The glossy black lid of a robot vacuum has a round moulding mark, 6 mm across, in plain sight 60 mm behind its centre, and the brand wants a yellow accent there that shows up in its online pictures. The lid is a flat disc of 166 mm radius; a bright ring reaches to 3 mm ahead of the centre, and a finger notch begins 151 mm behind it. The accent will be wiped with damp cloths and brushed by furniture, and 60,000 a year are needed.

One piece can do both jobs if it lies across the mark. I use a strip of self-adhesive yellow PET film, cut on a steel-rule die. Painting a band on the lid would need masking and would still show the mark.

The strip is 174 × 24 mm and centred on the mark, which it covers with 9 mm to spare in front and behind, so small errors in placing it don't matter. At 60 mm behind the centre it stays well clear of the ring and the notch, and its ends stop well inside the lid's edge.

The film is 0.5 mm thick, stiff enough to bridge the mark without showing it. PET stands up to damp wiping. The corners have a 2 mm radius, because sharp ones lift first when a cloth or a sofa edge rubs over them.

The model, in FreeCAD:

```python
"""Yellow strip. Origin in the middle of its adhesive face, 60 mm behind the lid's centre; y runs to the back, z up."""

import FreeCAD as App
import Part
from FreeCAD import Vector

LABEL_W = 174
LABEL_D = 24


def plate(w, h, thickness, r):
    box = Part.makeBox(w, h, thickness, Vector(-w / 2, -h / 2, 0))
    corners = [e for e in box.Edges if abs(e.Vertexes[0].Z - e.Vertexes[1].Z) > thickness / 2]
    return box.makeFillet(r, corners)


strip = plate(LABEL_W, LABEL_D, 0.5, 2)

result = strip
Part.show(result)
```
